This part joins a drone's steering stem to its nose wheel and is the only spring between them. Measure from the steering axis at the underside of the stem's flange, which is 26 mm across. The flange has an M5 thread on the axis and a 3 mm dowel 9.5 mm behind it.

The wheel's axle lies 205 mm below and 16 mm behind that point; the tyre is 94 mm in diameter. A fork on the axle reaches up and forward at 42° from the vertical. Its socket is 16.4 mm wide, 6.4 mm thick, and runs from 58 to 95 mm from the axle; the part ends in there. A 3 g landing puts 90 N upward on the axle, on rough dirt strips. We build 20 aircraft a year, with one each.

A straight strut would pass the shock on, so I use a leaf that runs forward from the stem, round a 132° arc and back down to the fork. That C shape gives the load a long lever to bend it.

The leaf is 6 mm 7075-T6 plate, water-jet cut, drilled and rolled. A laser would leave fine cracks in this alloy's edges, which the rolling could open. Its inside radius is 53 mm, nearly nine thicknesses, because this temper cracks in tight cold bends. The arc's middle line stands 112 mm ahead of the axle. There 90 N makes 10 N m. Just below, where the leaf has narrowed to 16 x 6 mm, the section has 96 mm³, so the stress is about 105 MPa against a yield near 480.

At the top the leaf is 26 mm wide to cover the flange. It tapers to 16 mm for the socket, which leaves 0.2 mm of glue all round. A 5.5 mm hole takes the screw, and a 3.1 mm hole fits the dowel, which carries the steering torque.

The part in CadQuery (millimetres):

```python
"""Nose leg, in the aircraft's frame: Z is up, the nose points to -Y, and the brief's datum lies at (0, -632, 252)."""

import math
import cadquery as cq

CLEAR = {2.2: 2.5, 2.5: 2.9, 3: 3.4, 4: 4.5, 5: 5.5, 6: 6.6}  # clearance holes
NOSE_AXLE_Y, NOSE_WHEEL = -616, (47, 34, 21, 38)
STEM_Y, LEG_TOP, LEG_THICK, LEG_RADIUS, LEG_ANGLE, LEG_WIDTH, LEG_TAIL = -632, 252, 6, 53, 132, (26, 16), 18
FORK_SOCKET = (58, 95)
STEM_DOWEL = 9.5

TILT = math.radians(LEG_ANGLE - 90)
LEG_MID = LEG_RADIUS + LEG_THICK / 2
LEG_CENTRE_Z = LEG_TOP - LEG_THICK - LEG_RADIUS
LEG_STRAIGHT = (LEG_CENTRE_Z + LEG_MID * math.cos(math.radians(LEG_ANGLE)) - NOSE_WHEEL[0]) / math.cos(TILT)  # from the bow to the axle
LEG_CENTRE_Y = NOSE_AXLE_Y + LEG_MID * math.cos(TILT) - LEG_STRAIGHT * math.sin(TILT)
LEG_TAPER = (LEG_TOP - 12, LEG_CENTRE_Z - 8)


def round_it(r, a):
    return (LEG_CENTRE_Y - r * math.sin(math.radians(a)), LEG_CENTRE_Z + r * math.cos(math.radians(a)))


def foot(y):
    return (
        NOSE_AXLE_Y + y * math.cos(TILT) - FORK_SOCKET[0] * math.sin(TILT),
        NOSE_WHEEL[0] + y * math.sin(TILT) + FORK_SOCKET[0] * math.cos(TILT),
    )


edge = [(LEG_WIDTH[1] / 2, 0), (LEG_WIDTH[1] / 2, LEG_TAPER[1]), (LEG_WIDTH[0] / 2, LEG_TAPER[0]), (LEG_WIDTH[0] / 2, LEG_TOP + 1)]
outer, tail = LEG_RADIUS + LEG_THICK, STEM_Y + LEG_TAIL

front = (
    cq.Workplane("XZ")
    .workplane(offset=500)
    .polyline(edge + [(-x, z) for x, z in edge[::-1]])
    .close()
    .extrude(300)
)

leg = (
    cq.Workplane("YZ")
    .moveTo(*round_it(outer, 0))
    .threePointArc(round_it(outer, 90), round_it(outer, LEG_ANGLE))
    .lineTo(*foot(-LEG_THICK / 2))
    .lineTo(*foot(LEG_THICK / 2))
    .lineTo(*round_it(LEG_RADIUS, LEG_ANGLE))
    .threePointArc(round_it(LEG_RADIUS, 90), round_it(LEG_RADIUS, 0))
    .lineTo(tail, LEG_TOP - LEG_THICK)
    .lineTo(tail, LEG_TOP)
    .close()
    .extrude(LEG_WIDTH[0], both=True)
    .intersect(front)
)

stem_holes = (
    cq.Workplane("XY", origin=(0, STEM_Y, LEG_TOP))
    .circle(CLEAR[5] / 2)
    .extrude(-LEG_THICK)
    .moveTo(0, STEM_DOWEL)
    .circle(3.1 / 2)
    .extrude(-LEG_THICK)
)

result = leg.cut(stem_holes)
```
